Background: a sensor lever points straight at a performer's mouth from the front, and has to follow the lower lip through a pad glued to the skin. Design the link from lever to pad.

- At the lever, a sleeve with a 1.0 mm hole takes the link, clamped by an M2 set screw 5 mm behind the sleeve's tip. At least 50 mm of depth is free inside.
- The skin lies 35 to 65 mm beyond the tip, depending on the face.
- The pad is 9 mm long, with a 1.0 mm hole, 5 mm deep, in one end. It must lie along the skin, within 5° of square to the lever, with its middle 12 to 15 mm below the lever's line.
- The pull at the pad is about 0.1 N.
- Saliva and sweat reach it; ten are made a year.

The lever arrives square to the face but the pad must lie along it, so the wire needs a corner. It is bent by 88° at 2 mm radius. The tight bend keeps the corner close to the skin.

Past the corner is a 12 mm leg. Its end lies 13.9 mm below the lever's line, and the pad, which covers the last 5 mm and reaches 4 mm beyond, has its middle at 13.4 mm.

The long side is 76 mm. Even with the skin 65 mm away, more than 10 mm stays inside the sleeve, well past the screw. For nearer faces the wire slides in.

At 0.8 mm in diameter it passes the 1.0 mm holes. A pull of 0.1 N at 65 mm causes about 130 MPa, which spring-hard phosphor bronze takes without setting. The same alloy resists saliva and sweat uncoated. It is cut to length and bent once.

The part in build123d (millimetres):

```python
"""Lower lip wire. The origin is its tail, behind the sleeve's tip; z runs along the lever toward the skin, and x points down."""

import math
from build123d import *

WIRE_D = 0.8
WIRES = {"Upper lip wire": [32, (5, 30), 43], "Lower lip wire": [76, (88, 2), 12], "Cheek wire": [37, (80, 12), 36],
         "Outer brow wire": [35, (102, 12), 47], "Inner brow wire": [50, (90, 4), 20, (-180, 4), 28, (30, 4), 6]}


def wire_end(steps):
    place = Pos()
    for step in steps:
        if isinstance(step, tuple):
            centre = math.copysign(step[1], step[0])
            place *= Pos(centre, 0, 0) * Rot(0, step[0], 0) * Pos(-centre, 0, 0)
        else:
            place *= Pos(0, 0, step)
    return place


steps = WIRES["Lower lip wire"]
d = WIRE_D

with BuildPart() as wire:
    with BuildLine() as path:
        for k, step in enumerate(steps):
            a, b = wire_end(steps[:k]), wire_end(steps[:k + 1])
            if isinstance(step, tuple):
                ThreePointArc(a.position, wire_end([*steps[:k], (step[0] / 2, step[1])]).position, b.position)
            else:
                Line(a.position, b.position)
    with BuildSketch():
        Circle(d / 2)
    sweep(path=path.wire())

result = wire.part
```
